- One bracket for every damper end and front-arm pivot of a light four-wheeled vehicle. It stands permanently on steel tube or plate.
- All sizes run from the bolt axis. The face of the tube or plate lies 24 mm below it.
- It holds a bushed eye: a steel sleeve 40 mm long and 18 mm in diameter, inside a body up to 32 mm in diameter and 32 mm wide.
- An M10 bolt with a lock nut must clamp the sleeve's ends firmly.
- The narrowest tube underneath is 40 mm wide.
- Worst load: 10 kN toward that face, when a wheel hits a pothole.
- The arms swing about 13° each way.
- Exposed to road spray.
- 3,200 a year.

With 3,200 a year and sixteen places on each vehicle, one shape should serve them all. A U folded from 4.76 mm S355 needs one blank and two bends, where separate lugs would have to be jigged in pairs.

The gap is 40.8 mm. The extra 0.8 mm lets the 40 mm sleeve slip in after welding, and the bolt then draws the cheeks onto it. The inside of the base lies 19.2 mm from the axis, which leaves 3 mm under the 32 mm eye.

At 10 kN the bolt bears on the cheeks with 10,000 / (2 x 10 x 4.76) = 105 MPa. The cheeks are 32 mm wide, and their net section at the hole sees about 48 MPa.

The bends are loaded harder. The middle of each cheek stands 22.8 mm from the centre line, outside a 40 mm tube, while the flat of the base ends at 13.4 mm. Held by that flat alone, each bend would see 5,000 x 9.4 / (32 x 4.76² / 6) = 389 MPa, and S355 yields at 355 MPa. So the weld runs the full 32 mm along both bends and fills the groove between bend and tube out to at least 18 mm from the centre line. That leaves a lever of less than 6 mm, and less than 250 MPa. The weld is laid when the clevis joins its tube or plate, so the program draws the folded part alone and carries the weld as a note.

The 10.3 mm bolt hole is drilled through both cheeks after folding, so the two sides line up. A 6 mm hole in the base takes a pin that locates the clevis for welding.

CAD program (CadQuery, mm):

```python
"""Clevis."""

import cadquery as cq

PLATE_5 = 4.76
CLEVIS_BACK = 24
CLEVIS_GAP = 40.8
CLEVIS_T = PLATE_5
JIG_PIN_D = 6

# Weld along both bends, over the full 32, and fill the grooves under them out to at least 18 from the centre line
half = CLEVIS_GAP / 2 + CLEVIS_T
gap = (
    cq.Workplane("XY", origin=(0, 0, CLEVIS_T - CLEVIS_BACK))
    .box(32, CLEVIS_GAP, 15 + CLEVIS_BACK - CLEVIS_T, centered=(True, True, False))
    .edges("|X and <Z")
    .fillet(7)
)
clevis = (
    cq.Workplane("XY", origin=(0, 0, -CLEVIS_BACK))
    .box(32, 2 * half, 15 + CLEVIS_BACK, centered=(True, True, False))
    .edges("|X and <Z")
    .fillet(7 + CLEVIS_T)
    .cut(gap)
    .edges("|Y and >Z")
    .fillet(14)
    .cut(cq.Workplane("XZ").circle(10.3 / 2).extrude(half, both=True))
    .cut(cq.Workplane("XY").circle(JIG_PIN_D / 2).extrude(-CLEVIS_BACK))  # a pin locates it for welding
)

result = clevis
```
